When an underwater vehicle sails without its full payload, ballast has to take the missing weight's place, up to about 10 kg in four equal pieces that come off one by one. They lie in the dry hull on a 240 × 146 mm plate with M6 threads at 210 × 100 mm round its centre. A cable rises through that plate 54 mm aft of the centre, and four sunk socket screws with 10 mm heads, spaced 62 mm along and 108 mm across round the cable, must stay within reach. Provide 24 pieces a year.

Dense, flat and stackable is all this needs to be, so it is a laser-cut steel plate, zinc-plated against damp. At 240 × 144 × 9.53 mm, less its openings, each weighs about 327 cm² × 0.953 × 7.85 = 2.45 kg, and four make 9.8 kg. In aluminium the stack would grow from 38 to about 110 mm.

A 16 mm slot runs in from the aft edge to the cable. Because it is open at the edge, a plate can be lifted out without unplugging anything.

Four 13 mm holes lie over the sunk screws below, so a key reaches them through the whole stack. Four 6.6 mm holes take the M6 that hold the ballast down on the payload's own threads. For all four plates these are M6 × 50, which enter the 16 mm plate below by 12 mm. Each plate taken off calls for screws 10 mm shorter: the long ones would strike the metal under that plate before their heads bear, and leave the ballast loose. The corners are rounded to 8 mm for the hands that move it.

The part in FreeCAD (millimetres):

```python
"""Payload weight."""

import FreeCAD as App
import Part
from FreeCAD import Vector

SHELF_ENDS = (-66, 174)
SHELF_BOLTS = (62, 108)
SHELF_HEAD_D = 11
PAYLOAD_X, PAYLOAD_SCREWS = sum(SHELF_ENDS) / 2, (210, 100)  # centre of the plate below, forward of the cable, and the spacing of its four M6 threads
DUMMY = (240, 144, 9.53)
DUMMY_SLOT = 16
CLEARANCE = {3: 3.4, 4: 4.5, 5: 5.5, 6: 6.6, 8: 9}


def corners(dx, dy, x=0):
    return [Vector(x + i * dx / 2, j * dy / 2, 0) for i in (-1, 1) for j in (-1, 1)]


DUMMY_HOLES = [(corners(*PAYLOAD_SCREWS), CLEARANCE[6]), (corners(*SHELF_BOLTS, -PAYLOAD_X), SHELF_HEAD_D + 2)]


def make_payload_weight():
    """Its slot, open at the aft edge (-x), passes the cable, and its large holes a key to the sunk screws below."""
    length, width, thickness = DUMMY
    plate = Part.makeBox(length, width, thickness, Vector(-length / 2, -width / 2, 0))
    plate = plate.makeFillet(8, [e for e in plate.Edges if abs(e.BoundBox.ZLength - thickness) < 0.01])

    r = DUMMY_SLOT / 2
    aft, end = -length / 2 - 1, -PAYLOAD_X
    slot = Part.Wire([
        Part.LineSegment(Vector(aft, -r, -1), Vector(end, -r, -1)).toShape(),
        Part.Arc(Vector(end, -r, -1), Vector(end + r, 0, -1), Vector(end, r, -1)).toShape(),
        Part.LineSegment(Vector(end, r, -1), Vector(aft, r, -1)).toShape(),
        Part.LineSegment(Vector(aft, r, -1), Vector(aft, -r, -1)).toShape(),
    ])
    cutters = [Part.Face(slot).extrude(Vector(0, 0, thickness + 2))]

    for places, d in DUMMY_HOLES:
        for place in places:
            cutters.append(Part.makeCylinder(d / 2, thickness + 2, place - Vector(0, 0, 1)))
    return plate.cut(cutters)


result = make_payload_weight()
Part.show(result)
```
